An M3 bolt crosses a slit aluminium socket and the thin-walled composite tube inside it, to lock a drone's leg to its skid. The socket's two outer flats are 28 mm apart, and the holes through socket and tube are 5.1 mm. Under the bolt's head and nut lie washers, 3.2 mm in bore and 7 mm outside. Tightening should close the socket by 0.3 mm, enough to grip the tube, and then go no further: this piece, round the bolt, has to stop it. The bolt pulls with about 1 kN. Wet grass and mud reach the joint, and 800 pieces are needed a year.

The piece is a spacer whose length sets the grip: 28 − 0.3 = 27.7 mm. Once the socket has closed by 0.3 mm, both washers land on its ends, and more torque only loads the sleeve, not the composite tube.

The outside is 5 mm, for 0.1 mm of play in the holes, and the bore is 3.4 mm, to clear the bolt. That leaves a 0.8 mm wall and 10.6 mm² of section, so 1 kN gives 95 MPa. At the ends the chamfers leave a ring only 4.4 mm across, with 6.1 mm², and there it gives 163 MPa. Stainless 304 yields at about 205 MPa, so it takes that, and it does not rust in the mud. The washers' 3.2 mm bore is smaller than the sleeve's, so they cover its whole end.

It is sawn from tube with 0.5 mm spare at each end, then faced on a lathe, since a saw alone would not hold a length that decides 0.3 mm of closing. Chamfers of 0.3 mm on the outer edges help it through four walls in line.

The model, in CadQuery:

```python
"""Crush sleeve."""

import cadquery as cq

CLEAR = {3: 3.4, 4: 4.5}
FITTING_D = 28
CRUSH_D = 5
CRUSH_L = FITTING_D - 0.3


def tube(d, wall, length):
    return cq.Workplane("XY").circle(d / 2).circle(d / 2 - wall).extrude(length)


sleeve = (
    tube(CRUSH_D, (CRUSH_D - CLEAR[3]) / 2, CRUSH_L)
    .edges(cq.selectors.RadiusNthSelector(-1))
    .chamfer(0.3)
)

result = sleeve
```
